- 2,000,000 a year, cheap and disposable.
- Covers a 96-well plate: stops dust, slows evaporation, passes gas, is seen through, and keeps condensate over its own well. Fits one way round; lifts with under 0.5 N.
- Datum: centre of the plate's flat top. That top is 123.98 × 81.38 mm; its walls widen downwards at 1° a side, and its −x corners are cut 6.4 at 45°.
- Well rims lie level with the top: 12 × 8 at 9 pitch, 6.96 inside, 8.2 outside, in a tray opening 110 × 74.
- It may hang 9.3 below the datum and raise a stack by 3.
- The next plate stands above on a 1.2 wide rim, 125.36 × 83.08 inside and 1.41 deep, with lugs 0.4 proud, 4 long, at x = ±50.5 on the long sides and y = ±30.5 on the short ones. The stack weighs up to 5 N.
- Robots pinch the long sides with 26 N.
- −20 to +60 °C.

Only weight holds this lid: about 19.7 g, or 0.19 N. A catch could add only 0.3 N before it broke the lifting limit. The lid is moulded in clear medical polystyrene, because rings formed in sheet would mark the window's top.

A 0.7 mm high ring over each well pins the drops. It hangs 0.5 mm above the rim, so that no film bridges them. Eight ramped ribs in the skirt leave 0.25 mm of play a side, and at that play every ring still overlaps its rim.

Fourteen pads, 1.2 mm high, rest on the plate and let air pass between them. Those near the corners stop a light touch from tipping the lid. Cut corners key it.

The outline, 127.5 × 85 mm, puts the next plate's rim on the margin and not on the window. Four corner ridges, 1.2 mm high, locate it between the lugs. The 1.3 mm window stiffens the 1 mm skirt against a pinch.

The model, in FreeCAD:

```python
"""Lid. The skirt's edge lies on z = 0, the cut corners toward -x."""

import FreeCAD as App
import Part
from FreeCAD import Vector
from math import radians, sqrt, tan

PITCH, COLUMNS, ROWS = 9, 12, 8
BASE_L = 127.76
BASE_W = 85.48
PLATE_H, FLANGE_H = 14.35, 2.41
LUG_PROUD = 0.4
BODY_L, BODY_W, BODY_R, BODY_CUT = 124.4, 81.8, 1.5, 6.4
OUTER_WALL = 1.2
DRAFT, RIB_DRAFT = 1, 0.5
EDGE_R, BLEND_R = 0.4, 0.25
LID_L, LID_W, LID_H, LID_R, LID_CUT = 127.5, 85, 9, 2.2, 7
SKIRT_T, WINDOW_T = 1, 1.3  # the skirt is measured at its edge; the stiff window keeps a gripped skirt off the plate
SKIRT_DRAFT, OUTSIDE_DRAFT, BEAD_DRAFT = 1.5, 0.5, 5  # the skirt thickens toward its root
RING_D, RING_T, RING_H = 7.8, 0.7, 0.7  # mean diameter, root width and height
BORDER_L, BORDER_W, BORDER_R = 111, 75, 3
AIR_GAP, SIDE_PLAY = 0.5, 0.5  # rings to well rims; total play on the plate
GUIDE_T, GUIDE_X, GUIDE_Y = 0.8, 4 * PITCH, 3 * PITCH
GUIDE_END, GUIDE_RAMP = 1.5, 2
PAD_L, PAD_INSET = 2.5, 1.2  # length; distance of a corner pad from the deck's corner
RIDGE_L, RIDGE_T, RIDGE_H = 15, 1.1, 1.2
RIDGE_LEAD, STACK_PLAY = 0.5, 0.7  # chamfer; total play between the next plate's lugs
GATE_X, GATE_W, GATE_T, GATE_SINK = 48, 7, 0.75, 0.3
RELIEF_MARGIN, RELIEF_ANGLE = 2, 30
BODY_H = PLATE_H - FLANGE_H
DECK_L, DECK_W = (size - 2 * BODY_H * tan(radians(DRAFT)) for size in (BODY_L, BODY_W))
ROOM_L, ROOM_W = BASE_L - 2 * OUTER_WALL, BASE_W - 2 * OUTER_WALL
CEILING_Z = LID_H - WINDOW_T
PAD_H = RING_H + AIR_GAP
OVERLAP = CEILING_Z - PAD_H  # how far the skirt hangs below the deck
ORIGIN, Z_AXIS = Vector(0, 0, 0), Vector(0, 0, 1)


# An outline is a counterclockwise list of corners, each a point and a radius.
def rectangle(length, width, radius=0):
    x, y = length / 2, width / 2
    return [(Vector(*point), radius) for point in ((-x, -y, 0), (x, -y, 0), (x, y, 0), (-x, y, 0))]


def keyed_outline(length, width, cut, radius):
    """A rounded rectangle with both corners cut at the column 1 end."""
    x, y = length / 2, width / 2
    points = [(cut - x, -y), (x, -y), (x, y), (cut - x, y), (-x, y - cut), (-x, cut - y)]
    return [(Vector(px, py, 0), radius) for px, py in points]


def relieved(outline):
    """The outline, set back round its gate."""
    y = outline[0][0].y
    half = GATE_W / 2 + RELIEF_MARGIN
    floor = half - GATE_SINK / tan(radians(RELIEF_ANGLE))
    points = [(-half, y), (-floor, y + GATE_SINK), (floor, y + GATE_SINK), (half, y)]
    return outline[:1] + [(Vector(GATE_X + px, py, 0), 0) for px, py in points] + outline[1:]


def corner_frame(outline, i):
    """Directions into and out of a corner, the step that takes it 1 inward from both sides, and 1 if convex, else -1."""
    here = outline[i][0]
    u = (here - outline[i - 1][0]).normalize()
    v = (outline[(i + 1) % len(outline)][0] - here).normalize()
    step = Vector(-u.y - v.y, u.x + v.x, 0) * (1 / (1 + u.dot(v)))
    return u, v, step, 1 if u.cross(v).z > 0 else -1


def inset(outline, amount, rounded=False):
    """The outline moved inward. Sharp inside corners stay sharp unless rounded."""
    moved = []
    for i, (point, radius) in enumerate(outline):
        u, v, step, side = corner_frame(outline, i)
        if side > 0:
            radius = max(radius - amount, 0)
        elif radius or rounded:
            radius += amount
        moved.append((point + step * amount, radius))
    return moved


def outline_wire(outline, z):
    arcs = []
    for i, (point, radius) in enumerate(outline):
        u, v, step, side = corner_frame(outline, i)
        point = point + Vector(0, 0, z)
        reach = radius * sqrt(max(step.Length ** 2 - 1, 0))
        middle = point + step * (side * radius * (1 - 1 / step.Length))
        arcs.append((point - u * reach, middle, point + v * reach))
    edges = []
    for i, (start, middle, end) in enumerate(arcs):
        if outline[i][1] > 0:
            edges.append(Part.Arc(start, middle, end).toShape())
        edges.append(Part.LineSegment(end, arcs[(i + 1) % len(arcs)][0]).toShape())
    return Part.Wire(edges)


def tapered(outline, z, height, angle):
    """The outline extruded from z, narrowing on the way; a negative height goes down."""
    end = inset(outline, abs(height) * tan(radians(angle)))
    return Part.makeLoft([outline_wire(outline, z), outline_wire(end, z + height)], True, True)


def edges_at(shape, z):
    return [e for e in shape.Edges if all(abs(v.Z - z) < 0.01 for v in e.Vertexes)]


def gate_stub(width):
    """What stays when the gate is snapped off, drawn as long as its relief is deep."""
    return Part.makeBox(GATE_W, 2 * GATE_SINK, GATE_T, Vector(GATE_X - GATE_W / 2, -width / 2, 0))


def condensation_ring():
    """One ring, hanging from z = 0."""
    root, tip = RING_T / 2, RING_T / 2 - RING_H * tan(radians(BEAD_DRAFT))
    points = [(root, 0), (-root, 0), (-tip, -RING_H), (tip, -RING_H), (root, 0)]
    profile = Part.makePolygon([Vector(RING_D / 2 + x, 0, z) for x, z in points])
    return Part.Face(profile).revolve(ORIGIN, Z_AXIS, 360)


def skirt_rib(deck_half, lid_half, guide):
    """A pad on the +x skirt that rests on the deck. As a guide it goes on down: a ramp leads in, and its face centres the lid."""
    face, back = deck_half + SIDE_PLAY / 2, lid_half - SKIRT_T / 2
    ramp_z = GUIDE_END + GUIDE_RAMP
    pad = [(back, CEILING_Z), (face - PAD_L - PAD_H * tan(radians(BEAD_DRAFT)), CEILING_Z), (face - PAD_L, OVERLAP)]
    ramp = [(face, OVERLAP), (face + (OVERLAP - ramp_z) * tan(radians(DRAFT)), ramp_z), (lid_half - SKIRT_T, GUIDE_END), (back, GUIDE_END)]
    points = pad + (ramp if guide else [(back, OVERLAP)]) + pad[:1]
    profile = Part.makePolygon([Vector(x, -GUIDE_T, z) for x, z in points])
    rib = Part.Face(profile).extrude(Vector(0, 2 * GUIDE_T, 0))
    # The drafted sides, thinner toward the skirt's edge
    root = GUIDE_T / 2
    tip = root - CEILING_Z * tan(radians(RIB_DRAFT))
    section = [(-root, CEILING_Z), (-tip, 0), (tip, 0), (root, CEILING_Z), (-root, CEILING_Z)]
    sides = Part.Face(Part.makePolygon([Vector(0, y, z) for y, z in section])).extrude(Vector(LID_L, 0, 0))
    return rib.common(sides)


def stacking_ridges():
    """Four corner ridges on z = 0 that fit between the lugs of an SBS plate; their chamfer leads it down."""
    length, width = (room - 2 * LUG_PROUD - STACK_PLAY for room in (ROOM_L, ROOM_W))
    outline = keyed_outline(length, width, BODY_CUT, BODY_R)
    ridges = tapered(outline, 0, RIDGE_H, BEAD_DRAFT)
    ridges = ridges.makeChamfer(RIDGE_LEAD, edges_at(ridges, RIDGE_H))
    for opening in (
        inset(outline, RIDGE_T),
        rectangle(length - 2 * RIDGE_L, LID_W),
        rectangle(LID_L, width - 2 * RIDGE_L),
    ):
        ridges = ridges.cut(tapered(opening, RIDGE_H, -RIDGE_H, BEAD_DRAFT))
    return ridges


def placed(rib, offset, angle, shift=0):
    """The rib moved sideways by offset, turned about z, then shifted along x."""
    return rib.translated(Vector(0, offset, 0)).rotated(ORIGIN, Z_AXIS, angle).translated(Vector(shift, 0, 0))


outline = relieved(keyed_outline(LID_L, LID_W, LID_CUT, LID_R))
ring, ridges = condensation_ring(), stacking_ridges()
end_guide, end_pad = (skirt_rib(DECK_L / 2, LID_L / 2, guide) for guide in (True, False))
side_guide, side_pad = (skirt_rib(DECK_W / 2, LID_W / 2, guide) for guide in (True, False))
corner_x, corner_y = DECK_L / 2 - PAD_INSET, DECK_W / 2 - PAD_INSET

# Window and skirt
lid = tapered(outline, 0, LID_H, OUTSIDE_DRAFT)
lid = lid.makeFillet(EDGE_R, edges_at(lid, LID_H))
lid = lid.cut(tapered(inset(outline, SKIRT_T, rounded=True), 0, CEILING_Z, SKIRT_DRAFT))
lid = lid.makeFillet(BLEND_R, edges_at(lid, CEILING_Z))
parts = [gate_stub(LID_W)]

# Border rib, a baffle against draughts, and a ring over every well
border = tapered(rectangle(BORDER_L, BORDER_W, BORDER_R), CEILING_Z, -RING_H, BEAD_DRAFT)
inside = rectangle(BORDER_L - 2 * RING_T, BORDER_W - 2 * RING_T, BORDER_R - RING_T)
parts.append(border.cut(tapered(inside, CEILING_Z - RING_H, RING_H, BEAD_DRAFT)))
for column in range(COLUMNS):
    for row in range(ROWS):
        x, y = (column - (COLUMNS - 1) / 2) * PITCH, (row - (ROWS - 1) / 2) * PITCH
        parts.append(ring.translated(Vector(x, y, CEILING_Z)))

# Two guide ribs on each side
for side in (-1, 1):
    parts += [placed(end_guide, side * GUIDE_Y, angle) for angle in (0, 180)]
    parts += [placed(side_guide, side * GUIDE_X, angle) for angle in (90, 270)]

# A pad in each square corner and at both ends of each cut one keeps the lid from tipping
for x in (corner_x, BODY_CUT - corner_x):
    parts += [placed(side_pad, 0, angle, x) for angle in (90, 270)]
for side in (-1, 1):
    parts.append(placed(end_pad, side * (corner_y - BODY_CUT), 180))

# Stacking ridges
parts += ridges.translated(Vector(0, 0, LID_H)).Solids

result = lid.multiFuse(parts).removeSplitter()
Part.show(result)
```
